Twenty a year of this side plate are needed for a bracket that grips a gantry's 80 mm vertical member from both sides. It stands on a 10 mm aluminium floor, 258 mm long, and closes the ends of two 10 mm aluminium cross walls centred 118 mm either side of its middle. Measured from the floor's top and that middle, two M10 bolts pass into the member at ±66 mm, 65 mm up, and an 8 mm dowel at 126 mm up on the centre line. A horizontal plate crosses over it with its underside 83 mm up, everywhere further than 111 mm from the middle. It carries half of 980 N downward, and up to 110 N sideways from the moving head.

Flat, with holes and a stepped outline: that is a laser-cut blank, here 6 mm 6061-T6, welded to the floor and walls. The bolts clamp through clearance holes, so if they slip the dowel takes this plate's whole 490 N, which is 490 / (6 x 8) = 10 MPa in bearing, so 6 mm is ample.

The foot runs the full 258 mm for a long weld. Shoulders at 83 mm let the horizontal plate pass over. The middle rises between them, 110 mm either side, which leaves 1 mm to that plate. It goes up to 160 mm, so 30 mm of metal stays above the dowel hole. The top corners are cut at 45°.

Bolt holes are 11 mm to allow for the member's own holes, and the 8 mm dowel then fixes the position. The program shows the dowel hole finished; the laser cuts it only to 7 mm, as a laser-cut edge is too rough and tapered to locate a dowel. Once the head is hung and lined up, plate and member are drilled and reamed to 8 mm together. A 50 mm hole low in the middle saves weight and stays 37 mm from the bolt holes.

CAD program (FreeCAD, mm):

```python
"""Right cheek."""

import FreeCAD as App
import Part
from FreeCAD import Vector

CLEAR = {5: 5.5, 6: 6.6, 10: 11, 12: 13.5}  # clearance holes
THIN = 6
DOWEL_D = 8
BRACKET_L = 258
WALL_H = 83
CHEEK_H, CHEEK_KNEE, CHEEK_TOP, SHOULDER_Y = 160, 102, 142, 110
GANTRY_BOLTS, GANTRY_DOWEL = [(-66, 65), (66, 65)], (0, 126)
CHEEK_HOLE = 50
CHEEK_HOLE_Z = 50
shoulder = True

end = BRACKET_L / 2
knee = [(end, WALL_H), (SHOULDER_Y, WALL_H), (SHOULDER_Y, CHEEK_KNEE + end - SHOULDER_Y)] if shoulder else [(end, CHEEK_KNEE)]
half = [(end, 0), *knee, (CHEEK_TOP / 2, CHEEK_H)]
outline = half + [(-u, v) for u, v in reversed(half)]
points = [Vector(u, v, 0) for u, v in outline]
side = Part.Face(Part.makePolygon(points + points[:1])).extrude(Vector(0, 0, THIN))

holes = [Part.makeCylinder(CLEAR[10] / 2, THIN, Vector(u, v, 0)) for u, v in GANTRY_BOLTS]
holes.append(Part.makeCylinder(DOWEL_D / 2, THIN, Vector(*GANTRY_DOWEL, 0)))  # dowelled to the gantry when the head is hung
if shoulder:
    holes.append(Part.makeCylinder(CHEEK_HOLE / 2, THIN, Vector(0, CHEEK_HOLE_Z, 0)))

result = side.cut(holes)
Part.show(result)
```
